In a robot's forearm joint this fixed part holds a strain wave gear and keeps a coiled cable off the turning shaft. Heights run forward from the gear ring's seat; angles are seen from the front.

1. Gear ring behind the seat: 50 mm across, six M3 screws on a 44 circle. Its cup: 35.3 across, up to 18.5.
2. Shaft: 24 across from 18.5 to 27, then 20; its wide head starts at 62.
3. Motor adapter: face at −4, 72 across, four M3 screws on a 63 circle, from 0°.
4. Surrounding tube: bore 85, outside 91, end at −2; countersunk M3 holes at height 2.5, at 0°, 60°, 120°, 180° and 300°.
5. The cable, 10 thick, enters at 240°, is tied at 276° on radius 36.5, and coils forward inside the tube.
6. Peak torque 23 N m. Grease stays with the gear.
7. 1,500 a year.

One turned piece of 6061 can be gear seat, tube end and cable sleeve, all on one axis. A 50 mm bore centres the gear ring, with an O-ring groove at its mouth. From the floor at 6 up to height 10 the body is 50 mm across, which gives the six M3 threads their depth.

From the gear ring's seat to height 20, a 36.4 mm bore clears the cup by about 0.5 mm a side. A 24 × 32 × 4 lip seal sits beyond it. The outside then narrows to a 30 mm sleeve that reaches height 53, so a coil that tightens meets still metal, with a 25 mm bore round the shaft.

A spigot fits the tube for 8 mm. Five radial M3 screws pass on the torque: 23 / 0.0425 / 5 = 108 N each. A notch at 240° lets the cable in. The tie's saddle is sunk 4 mm into the floor, which leaves the coil more height.

The model, in CadQuery:

```python
"""J4 gear housing. z runs forward, and the gear ring's seat, height 0 in the brief, lies at z = 29."""

from math import cos, radians, sin
import cadquery as cq

PITCH = {2: 0.4, 2.5: 0.45, 3: 0.5, 4: 0.7, 5: 0.8, 6: 1, 8: 1.25}  # ISO 261
FIT = 0.02
LEAD = 0.5  # lead-in chamfer
GLAND_DEPTH = 1.15
GLAND_WIDTH = 2
GEAR_OD, GEAR_PCD, GEAR_COUNT = 50, 44, 6
J4_SEAL = (24, 32, 4)
CUP_BORE = 36.4
SPLIT_Z = -4
J4_Z = 29
J4_ADAPTER_PCD = 63
TUBE_D = 91
TUBE_BORE = 85
TUBE_Z = 27
TUBE_SCREW_Z = 31.5
TUBE_FLOOR = 35
MANDREL_D, MANDREL_FOOT, MANDREL_Z, J4_SEAL_Z = 30, 40, (50, 60, 82), 53  # a cone and a sleeve; the coil stays clear of them within the range
SADDLE_WAY = 16
SADDLE_SINK = 4
TAIL_R, TAIL_D, TAIL_ANGLE, TUBE_TIE = 48, 36, 240, (36.5, 276)  # notch where the coil's tail leaves


def polar(r, angle):
    return r * cos(radians(angle)), r * sin(radians(angle))


def tap(spots, d, depth):
    """Tapped holes at the spots of a workplane, along its normal: the thread, then the core drill's run-out."""
    thread = spots.circle(d / 2).extrude(depth)
    core = spots.circle((d - PITCH[d]) / 2).extrude(depth + 2 * PITCH[d])
    return thread.union(core)


low = J4_Z + SPLIT_Z
end = MANDREL_Z[-1]
spigot = (TUBE_BORE - FIT) / 2

# (radius, z), with a lead-in on each corner that stands out
outside = [
    (TUBE_D / 2 - LEAD, low),
    (TUBE_D / 2, low + LEAD),
    (TUBE_D / 2, TUBE_Z - LEAD),
    (TUBE_D / 2 - LEAD, TUBE_Z),
    (spigot, TUBE_Z),
    (spigot, TUBE_FLOOR - LEAD),
    (spigot - LEAD, TUBE_FLOOR),
    (GEAR_OD / 2, TUBE_FLOOR),
    (GEAR_OD / 2, TUBE_FLOOR + 4 - LEAD),
    (GEAR_OD / 2 - LEAD, TUBE_FLOOR + 4),
    (MANDREL_FOOT / 2, TUBE_FLOOR + 4),
    (MANDREL_FOOT / 2, MANDREL_Z[0]),
    (MANDREL_D / 2, MANDREL_Z[1]),
    (MANDREL_D / 2, end - LEAD),
    (MANDREL_D / 2 - LEAD, end),
]
gland = GEAR_OD / 2 + GLAND_WIDTH
seal_floor = J4_SEAL_Z - J4_SEAL[2]
bore = (J4_SEAL[0] + 1) / 2
inside = [
    (gland, low),
    (gland, low + GLAND_DEPTH),
    (GEAR_OD / 2 + LEAD, low + GLAND_DEPTH),
    (GEAR_OD / 2, low + GLAND_DEPTH + LEAD),
    (GEAR_OD / 2, J4_Z),
    (CUP_BORE / 2 + LEAD, J4_Z),
    (CUP_BORE / 2, J4_Z + LEAD),
    (CUP_BORE / 2, seal_floor),
    (J4_SEAL[1] / 2 + LEAD, seal_floor),
    (J4_SEAL[1] / 2, seal_floor + LEAD),
    (J4_SEAL[1] / 2, J4_SEAL_Z),
    (bore + LEAD, J4_SEAL_Z),
    (bore, J4_SEAL_Z + LEAD),
    (bore, end - LEAD),
    (bore + LEAD, end),
]
housing = (
    cq.Workplane("XZ")
    .polyline(outside + inside[::-1])
    .close()
    .revolve(360, (0, 0, 0), (0, 1, 0))
)

# screws of the gear ring and of the adapter
gear_spots = cq.Workplane("XY", origin=(0, 0, J4_Z)).polarArray(GEAR_PCD / 2, 0, 360, GEAR_COUNT)
adapter_spots = cq.Workplane("XY", origin=(0, 0, low)).polarArray(J4_ADAPTER_PCD / 2, 0, 360, 4)
housing = housing.cut(tap(gear_spots, 3, 7)).cut(tap(adapter_spots, 3, 6))

# thread of the tube tie
tie = (
    cq.Workplane("XY", origin=(0, 0, low))
    .pushPoints([polar(*TUBE_TIE)])
    .circle(3 / 2)
    .extrude(TUBE_FLOOR - low)
)
housing = housing.cut(tie)

# notch for the coil's tail
notch = (
    cq.Workplane("XY", origin=(0, 0, low))
    .pushPoints([polar(TAIL_R, TAIL_ANGLE)])
    .circle(TAIL_D / 2)
    .extrude(TUBE_FLOOR - low + 0.5)
)
housing = housing.cut(notch)

# way of the saddle
way = (
    cq.Workplane("XY", origin=(0, 0, TUBE_FLOOR))
    .center(TUBE_TIE[0] + 1, -6)
    .slot2D(16 + SADDLE_WAY, SADDLE_WAY, 90)
    .extrude(-SADDLE_SINK)
    .rotate((0, 0, 0), (0, 0, 1), TUBE_TIE[1])
)
housing = housing.cut(way)  # it runs out into the notch

# radial screws of the tube
for k in range(1, 6):
    angle = TAIL_ANGLE + 60 * k
    x, y = polar(TUBE_BORE / 2, angle)
    side = cq.Plane(origin=(x, y, TUBE_SCREW_Z), xDir=(0, 0, 1), normal=(-x, -y, 0))
    housing = housing.cut(tap(cq.Workplane(side), 3, 5.8))

result = housing
```
